One phase of a servo motor feeds four coils in parallel. A single conductor must link them to the phase lead. Heights are from the floor of the groove in which it lies; angles run round the motor's axis.

- Groove: radius 56.5 mm, 2 mm wide, 2.5 mm deep, in a plastic ring.
- Coil ends: 1.2 mm copper wire, arriving radially from outside at 20.5°, 110.5°, 200.5° and 290.5°, centred 6.5 mm up. They are resistance-welded, with room for tongs clear of the plastic.
- Phase lead: welded on at 61.5°, running up and away.
- Resin is later cast to a height of 10.5 mm and must cover all bare copper.
- Current: 23.6 A continuous, 72 A in peaks.
- 12,000 a year.

Stamping this ring from sheet would waste the whole middle of the blank. Copper wire bent in one plane and then upward uses all its metal and needs no joints of its own.

The 1.9 mm wire fits the 2 mm groove. It has 2.8 mm², so the stretch next to the phase lead carries 8.3 A/mm² at 23.6 A; after each coil the current drops by a quarter.

At each coil end the wire rises into a hook. Its legs stand 5 mm apart on centre, which leaves 3.1 mm for the 1.2 mm coil end, and its crown bears on that end: the crown's underside is 7.0 mm up and the end's top 7.1 mm, so the end is pressed down by 0.1 mm. The weld is then about 4 mm above the plastic, within reach of the tongs, which squeeze the hook shut.

All bends at the hooks and the tail have a 2.5 mm radius on the wire's centre. A straight tail at 61.5° takes the phase lead. The hooks top out 8.9 mm above the groove's floor, so the resin covers them by 1.6 mm. The ring stays open between its last hook and the tail.

The part in OpenSCAD (millimetres):

```openscad
// Bus ring U. Z = 0 is the centre of the wire in its groove, 0.95 above the groove's floor.

$fn = 96;

TEETH = 12;
HALF_PITCH = 180 / TEETH;
BUS_D = 1.9;
BUS_BEND_R = 2.5;
BUS_TAIL = 5;
BUS_END = 2;
HOOK_LEG = 2;
BUS = [56.5, 64];  // radius, and the angle at which it starts
PHASES = 3;
LEAD_ANGLE = 5.5;
RING_STEP = 1;  // degrees per facet round the groove

radius = BUS[0];
start = BUS[1];
half = 2 * atan(BUS_BEND_R / radius);

// The angles of the hooks, in order from the start of the ring
hooks = [for (k = [PHASES:PHASES:TEETH]) HALF_PITCH + 360 * k / TEETH + LEAD_ANGLE];

// A station of the wire is [angle round the ring, offset along the tangent there, height, pitch of the wire].

// Along the groove, without the two ends
function ring(from, to) =
    let (n = ceil((to - from) / RING_STEP))
    [for (i = [1:n - 1]) [from + (to - from) * i / n, 0, 0, 0]];

// A quarter bend between the groove and a vertical leg
function bend(angle, pitch) =
    [for (i = [0:$fn / 4])
        let (p = pitch + 360 * i / $fn)
        [angle, BUS_BEND_R * sin(p), BUS_BEND_R * (1 - cos(p)), p]];

// The half turn on top of a hook's legs
function hook_top(angle) =
    [for (i = [0:$fn / 2])
        let (p = 90 - 360 * i / $fn)
        [angle, -BUS_BEND_R * sin(p), BUS_BEND_R + HOOK_LEG + BUS_BEND_R * cos(p), p]];

// The wire in order: from its tail, round the groove, and up in a hook at each coil end.
// The welding tongs squeeze a hook shut on its coil end 4 above the plastic; it is drawn open
path = [
    [start, -BUS_BEND_R, BUS_BEND_R + BUS_TAIL, -90],
    each bend(start, -90),
    for (i = [0:len(hooks) - 1])
        let (hook = hooks[i], at = i == 0 ? start : hooks[i - 1] + half)
        each concat(
            ring(at, hook - half),
            bend(hook - half, 0),
            hook_top(hook),
            bend(hook + half, -90)
        ),
    each ring(hooks[len(hooks) - 1] + half, hooks[len(hooks) - 1] + half + BUS_END),
    [hooks[len(hooks) - 1] + half + BUS_END, 0, 0, 0]
];

// The wire's round section at a station
function section(s, d) =
    [for (j = [0:$fn - 1])
        let (
            u = 360 * j / $fn,
            x = radius + d / 2 * cos(u),
            y = s[1] - d / 2 * sin(u) * sin(s[3]),
            z = s[2] + d / 2 * sin(u) * cos(s[3])
        )
        [x * cos(s[0]) - y * sin(s[0]), x * sin(s[0]) + y * cos(s[0]), z]];

module wire(path, d) {
    n = $fn;
    last = len(path) - 1;
    polyhedron(
        points = [for (s = path) each section(s, d)],
        faces = [
            [for (j = [n - 1:-1:0]) j],
            for (i = [0:last - 1], j = [0:n - 1])
                let (a = i * n + j, b = i * n + (j + 1) % n)
                each [[a, b, b + n], [a, b + n, a + n]],
            [for (j = [0:n - 1]) last * n + j]
        ],
        convexity = 10
    );
}

wire(path, BUS_D);
```
